The encoder at the back of a servo motor needs a cap that keeps out water jets and electrical noise, and carries the cable connector. Datums: joint face and shaft axis. Right, and angles anticlockwise from it, are as seen from the shaft end.

At the joint a plastic base has a rim 70.5 across and 2 high, with an O-ring of 72 bore and 1.5 cord round it. The motor's section there is 80 square, with corners cut to 25.5 from the centre planes. Four M3 x 20 screws on an 82 circle, from 30°, each with a serrated washer 0.45 thick, enter threads in the earthed rear bracket that start 3.5 ahead of the joint.

Inside, circuit board and wires fill a 69 circle to 15 behind the joint. The connector sits on top, 11.5 right and 8.5 behind the joint. It has a 19 x 14 flange at height 41.5, a round 8.8 neck, a 9 x 1 O-ring and two M2 screws, one 7.2 right and 4.8 forward of its centre, the other opposite. A plug 8.4 across must pass through first. Quantity: 30,000 a year.

Aluminium shields the encoder where plastic wouldn't, and at this volume A380 is die-cast, with a slide for the connector's pad. Holes, threads and the seal recess are machined afterwards, and the outside is painted.

The cap is 17.5 deep with a 2 mm end wall, which leaves half a millimetre behind the wires. Its 71 mm bore slips over the base's rim and leaves a flat face over the O-ring.

The screws stand in four open notches, with seats 10.5 behind the joint. An M3 x 20 on its washer then has about 5.5 mm of thread, and its head stays inside the outline. The washers' teeth bite through the paint, so the screws earth the cap past the plastic base; a shield needs that. Cored holes lighten the other half of each lobe.

The pad rises to 41.5 so that the flange lies flat. Its 9 mm hole passes both neck and plug. A recess 0.8 deep squeezes the 1 mm O-ring by a fifth. The M2 threads are blind, 4 deep, so they don't leak.

CAD program (FreeCAD, mm):

```python
"""Encoder cover. z = 0 is the motor's mounting face, 98 ahead of the joint; z points toward the shaft end, x right and y up."""

import math

import FreeCAD as App
import Part
from FreeCAD import Vector

SIDE = 80
RELIEF, RELIEF_R = 25.5, 7
BASE_BACK = -98
COVER_BACK = -115.5
SEAM_R = 0.8
BREAK = 0.5
NOTCH_R = 0.5
DRAFT = 1.25
CORE_DRAFT = 2.5
LOBE_CIRCLE, BODY_SCREW_ANGLE, COVER_SCREW_ANGLE = 41, 60, 30
M3_CLEAR = 3.4
DRILL_POINT = math.tan(math.radians(20))
PORT_RING = (9, 1)
COVER_R, COVER_SEAT, COVER_NOTCH_D = 1.5, -108.5, 6.6
COVER_BORE, COVER_WALL, COVER_CORE_D = 71, 2, 4.2
PAD_X, PAD_Z, PAD_W, PAD_L, PAD_R, PAD_TOP = 11.5, -106.5, 19, 14, 2, 41.5
PAD_SCREWS = [(way * 7.2, -way * 4.8) for way in (1, -1)]
PAD_TAP_DEPTH, PORT_RECESS_D, PORT_RECESS_DEPTH = 4, PORT_RING[0] + 2.6, 0.8  # the hole under the connector passes the harness plug, 8.4 across its corners
PAD = App.Placement(Vector(PAD_X, PAD_TOP, PAD_Z), App.Rotation(Vector(1, 0, 0), -90))


def polar(r, angle):
    return r * math.cos(math.radians(angle)), r * math.sin(math.radians(angle))


def around(r, count, start):
    return [polar(r, start + k * 360 / count) for k in range(count)]


COVER_SCREWS = around(LOBE_CIRCLE, 4, COVER_SCREW_ANGLE)
COVER_CORES = around(LOBE_CIRCLE - 0.4, 4, BODY_SCREW_ANGLE - 1)


def draft_inset(depth, angle):
    return depth * math.tan(math.radians(angle))


def rounded_outline(corners, z):
    """A closed wire at height z with square corners (x, y, r), each rounded to its r."""
    arcs = []
    for k, (x, y, r) in enumerate(corners):
        corner = Vector(x, y, z)
        before = Vector(corners[k - 1][0], corners[k - 1][1], z)
        after = Vector(*corners[(k + 1) % len(corners)][:2], z)
        u = (before - corner).normalize()
        v = (after - corner).normalize()
        middle = corner + (u + v) * (r * (1 - math.sqrt(0.5)))
        arcs.append((corner + u * r, middle, corner + v * r))
    edges = []
    for k, (start, middle, end) in enumerate(arcs):
        edges.append(Part.Arc(start, middle, end).toShape())
        edges.append(Part.LineSegment(end, arcs[(k + 1) % len(arcs)][0]).toShape())
    return Part.Wire(edges)


def rounded_rectangle(x0, y0, x1, y1, r, z):
    return rounded_outline([(x0, y0, r), (x1, y0, r), (x1, y1, r), (x0, y1, r)], z)


def body_outline(z, edge_r, inset=0):
    """The square section with its four corner reliefs, which leave room for the mounting screws' key."""
    a, b = SIDE / 2 - inset, RELIEF - inset
    edge, relief = edge_r - inset, RELIEF_R + inset
    return rounded_outline([
        (a, -b, edge), (a, b, edge), (b, b, relief),
        (b, a, edge), (-b, a, edge), (-b, b, relief),
        (-a, b, edge), (-a, -b, edge), (-b, -b, relief),
        (-b, -a, edge), (b, -a, edge), (b, -b, relief),
    ], z)


def lobe_notches(angle, d):
    """Four notches round the screws in the lobes, open to the flat and to the relief."""
    x, y = polar(LOBE_CIRCLE, angle)
    x, y = x - d / 2, y - d / 2
    i = draft_inset(COVER_SEAT - COVER_BACK, DRAFT)
    notch = Part.makeLoft([
        rounded_rectangle(x, y, x + 3 * d, y + 3 * d, d / 2, COVER_BACK),
        rounded_rectangle(x + i, y + i, x + 3 * d - i, y + 3 * d - i, d / 2 - i, COVER_SEAT),
    ], True, True)
    return [notch.rotated(Vector(0, 0, 0), Vector(0, 0, 1), k * 90) for k in range(4)]


def tap_drill_depth(pitch, depth):
    return depth + 1.5 * pitch + 0.1


def tapped(d, pitch, depth):
    """A blind thread down from z = 0, with 1.5 pitches of tap drill and its point beyond."""
    r, end = (d - pitch) / 2, tap_drill_depth(pitch, depth)
    point = r * DRILL_POINT
    thread = Part.makeCylinder(d / 2, depth, Vector(0, 0, -depth))
    drill = Part.makeCylinder(r, end, Vector(0, 0, -end))
    tip = Part.makeCone(0, r, point, Vector(0, 0, -end - point))
    return thread.multiFuse([drill, tip]).removeSplitter()


def outer_edges(shape, z):
    return [e for e in shape.Edges if abs(e.CenterOfMass.z - z) < 1e-3]


def rim_edges(shape, body, notches):
    """The edges where the notches break through the skin of the body."""
    skins = [body.Shells[0], Part.makeCompound([n.Shells[0] for n in notches])]
    edges = []
    for e in shape.Edges:
        middle = Part.Vertex(e.discretize(3)[1])
        if all(skin.distToShape(middle)[0] < 1e-3 for skin in skins):
            edges.append(e)
    return edges


def cover_room():
    depth = BASE_BACK - COVER_BACK - COVER_WALL
    floor = BASE_BACK - depth
    room = Part.makeCone(COVER_BORE / 2 - draft_inset(depth, CORE_DRAFT), COVER_BORE / 2, depth, Vector(0, 0, floor))
    return room.makeFillet(COVER_R, outer_edges(room, floor))


def connector_pad():
    depth = 2.5
    i = draft_inset(depth, 8)
    w, l = PAD_W / 2, PAD_L / 2
    pad = Part.makeLoft([
        rounded_rectangle(-w - i, -l - i, w + i, l + i, PAD_R + i, -depth),
        rounded_rectangle(-w, -l, w, l, PAD_R, 0),
    ], True, True)
    return pad.transformed(PAD.toMatrix())


def make_encoder_cover():
    """Die-cast cap that shields the encoder, with four screw notches and the connector's pad."""
    edge_r = COVER_R + BREAK
    body = Part.makeLoft([
        body_outline(COVER_BACK, edge_r, draft_inset(BASE_BACK - COVER_BACK, DRAFT)),
        body_outline(BASE_BACK, edge_r),
    ], True, True)
    body = body.makeFillet(SEAM_R, outer_edges(body, BASE_BACK))
    body = body.makeFillet(COVER_R, outer_edges(body, COVER_BACK))

    notches = lobe_notches(COVER_SCREW_ANGLE, COVER_NOTCH_D + BREAK)
    part = body.cut(notches)
    part = part.makeFillet(NOTCH_R, rim_edges(part, body, notches))
    part = part.fuse(connector_pad()).removeSplitter()

    # room, cored lobes, wire hole, seal recess and threads
    cuts = [cover_room()]
    core_depth = BASE_BACK - COVER_BACK - COVER_WALL
    core_r = COVER_CORE_D / 2
    for x, y in COVER_CORES:
        cuts.append(Part.makeCone(core_r - draft_inset(core_depth, CORE_DRAFT), core_r, core_depth, Vector(x, y, BASE_BACK - core_depth)))
    for x, y in COVER_SCREWS:
        cuts.append(Part.makeCylinder(M3_CLEAR / 2, BASE_BACK - COVER_SEAT, Vector(x, y, COVER_SEAT)))

    pad_cuts = [
        Part.makeCylinder(PORT_RING[0] / 2, 12, Vector(0, 0, -12)),
        Part.makeCylinder(PORT_RECESS_D / 2, PORT_RECESS_DEPTH, Vector(0, 0, -PORT_RECESS_DEPTH)),
    ]
    for x, y in PAD_SCREWS:
        pad_cuts.append(tapped(2, 0.4, PAD_TAP_DEPTH).translated(Vector(x, y, 0)))
    cuts += [c.transformed(PAD.toMatrix()) for c in pad_cuts]

    for c in cuts:
        part = part.cut(c)
    return part


result = make_encoder_cover()
Part.show(result)
```
